- Job: under each corner of a laser cutter's frame, hold a levelling foot for standing and a swivel caster for rolling.
- Datum: the frame's outer corner. Two steel tubes, 40 wide, run from it at right angles; their underside is 100 above the floor.
- Levelling foot: M16 spindle, pad 70 across, lock nut from below. The spindle may rise 40 above the tubes' underside.
- Caster: 90 high, top plate 70 x 70, four M8 screws on 50 x 50 from below. Its wheel trails the swivel by 20 and sweeps a radius of 53.
- The wheel must hang clear of the floor once the feet are set.
- Load: 470 kg in all. On a bad floor two diagonal corners carry everything, 2.3 kN on either foot or caster.
- Dry workshop; 1200 a year.

The caster decides this plate, because it stands furthest from the tubes. I put it 120 mm in from both edges and the foot at 52. The spindle then clears the tubes by 4 mm, and the wheel passes the foot's pad with about 8 mm to spare.

With 2.3 kN on the wheel, which can swing out to 100 mm from the tube's edge, a strip 120 wide and 8 thick sees about 180 MPa, even if one tube takes it all. At 6 mm it would be 319 MPa, above the yield of S235. Eight also leaves the wheel 2 mm off the floor.

The plate is a 160 mm square of S235, laser-cut so that it welds straight to the tubes. The M16 and the four M8 holes are drilled and tapped in a jig, so no loose nuts are needed above, where the frame closes over them. Powder coat follows with the frame.

The model, in CadQuery:

```python
"""Foot plate."""

import cadquery as cq

FOOT_PLATE, FOOT_PLATE_T, FOOT_AT, CASTER_AT, CASTER_HOLES = 160, 8, 52, 120, 50

result = (
    cq.Workplane("XY")
    .box(FOOT_PLATE, FOOT_PLATE, FOOT_PLATE_T, centered=False)
    .edges("|Z")
    .fillet(6)
)

foot_hole = (
    cq.Workplane("XY")
    .center(FOOT_AT, FOOT_AT)
    .circle(16 / 2)
    .extrude(FOOT_PLATE_T)
)
caster_holes = (
    cq.Workplane("XY")
    .center(CASTER_AT, CASTER_AT)
    .rarray(CASTER_HOLES, CASTER_HOLES, 2, 2)
    .circle(8 / 2)
    .extrude(FOOT_PLATE_T)
)

result = result.cut(foot_hole).cut(caster_holes)
```
